A pair of bevel gears in a hobbing machine's carriage dips in its own oil bath. A vertical splined shaft passes down through the bath's floor, so the oil needs a dam round it.

Measure from the shaft's axis and the upper face of the floor, a steel plate 5 mm thick.
- The shaft is 60 mm across, turns at about 500 rpm, and slides 1,200 mm up and down through the opening. It must not touch the dam.
- The lowest gear teeth pass 25 mm above the floor, and none comes closer than 51 mm to the axis.
- Oil should be able to stand about 15 mm over the tips of those teeth.

The joint to the plate must be oil-tight. The dam carries no load beyond the oil's own head, and the oil is ordinary mineral oil. Twelve a year are needed.

Oil 15 mm above teeth that pass at 25 mm means a rim 40 mm above the floor. Adding the plate's 5 mm gives a length of 45 mm, with the lower end flush underneath.

A lip seal would have to run on splines, so an open pipe that simply stands higher than the oil is the better answer. Tube of 70 x 2.5 mm leaves a 65 mm bore, 2.5 mm clear of the shaft all round. Its outside radius of 35 mm leaves 16 mm sideways to the nearest teeth.

Nothing loads the pipe, so the wall only has to weld well. S235 tube does, and matches a steel plate. It is sawn square at both ends with no other machining, set into a hole in the plate, welded all round and painted.

The model, in build123d:

```python
"""Stand pipe. The origin lies on the shaft's axis at the pipe's lower end, 5 mm below the floor's upper face; z points down, so the rim is at z = -45."""

from build123d import *

ADD = Mode.ADD
CUT = Mode.SUBTRACT
HERE = Location()


def up(z, turn=0):
    return Location((0, 0, z), (0, 0, turn))


def each(value):
    return value if isinstance(value, list) else [value]


def boss(places, d, span, mode=ADD):
    """Cylinders along each place's z."""
    add([Solid.make_cylinder(d / 2, abs(b - a), Plane(p * up(min(a, b)))) for p in each(places) for a, b in each(span)], mode=mode)


def bore(places, d, span):
    boss(places, d, span, CUT)


STAND_PIPE = (70, 2.5, 45)  # holds the oil round the vertical shaft: diameter, wall, length

d, wall, length = STAND_PIPE
with BuildPart() as tube:
    boss(HERE, d, (-length, 0))
    bore(HERE, d - 2 * wall, (-length, 0))

result = tube.part
```
